If a robot's vertical axis overruns upward, its ball nut hits a rubber ring near the top of the ball screw. This part backs that ring.

- Ball screw: 12 mm diameter, upright, with an M4 thread in its end. Over the top 3 mm it has two flats, 7.9 mm apart.
- Rubber ring: 22 mm outside, 12.2 mm bore, 8 mm high, glued to this part, with its top level with the screw's end.
- A full-speed overrun presses on the ring with an estimated 3.8 kN.
- The nut's drag tries to turn this part on the screw, in both directions.
- A moulded roof lies 4.5 mm above the screw's end.
- It spins with the screw at up to 5,500 rpm.
- One per robot, 1,200 robots a year.

With 4.5 mm under the roof, the part has to be a low disc. It is 22 mm across, so it backs the whole rubber ring, and 3 mm thick, which leaves about 1.5 mm of air. A countersunk M4 screw holds it without adding height. At 3.8 kN the screw's 8.78 mm² section carries 433 MPa, which a class 12.9 screw bears with room to spare.

Friction under one small screw wouldn't resist the nut's drag for ever. A 12 mm hub below the disc therefore has an 8 mm slot that fits over the screw's flats with 0.1 mm play. The hub is 2.8 mm high against 3 mm of flat, so the disc seats on the screw's end and not on the hub. The hub also fits inside the ring's 12.2 mm bore.

It is turned from free-cutting bar, slotted on the mill and blackened. An overrun test has to prove the thin disc.

The model, in CadQuery:

```python
"""Limit block. Backs the upper buffer. Its slotted hub lies over the ball screw's flats, so that the nut's drag can't undo its screw; z = 0 is its seat."""

import cadquery as cq

CLEAR = {3: 3.4, 4: 4.5, 5: 5.5, 6: 6.6, 8: 9}
COUNTERSINK = {3: 6.72, 4: 8.96, 5: 11.2}  # ISO 10642 heads
SCREW_D = 12
BUFFER_D = 22
LIMIT_SCREW, LIMIT_T, LIMIT_HUB_H = 4, 3, 2.8  # the screw bears 8 kN
TANG_W = 7.9
TANG_PLAY = 0.1


def end_washer(outside, screw, thick):
    return (
        cq.Workplane("XY")
        .circle(outside / 2)
        .extrude(thick)
        .edges("%CIRCLE")
        .chamfer(0.3)
        .faces(">Z")
        .workplane(origin=(0, 0, thick))
        .cskHole(CLEAR[screw], COUNTERSINK[screw], 90)
    )


hub = (
    cq.Workplane("XY", origin=(0, 0, -LIMIT_HUB_H))
    .circle(SCREW_D / 2)
    .extrude(LIMIT_HUB_H)
    .cut(
        cq.Workplane("XY", origin=(0, 0, -LIMIT_HUB_H))
        .rect(TANG_W + TANG_PLAY, SCREW_D)
        .extrude(LIMIT_HUB_H)
    )
)

limit = end_washer(BUFFER_D, LIMIT_SCREW, LIMIT_T).union(hub)

result = limit
```
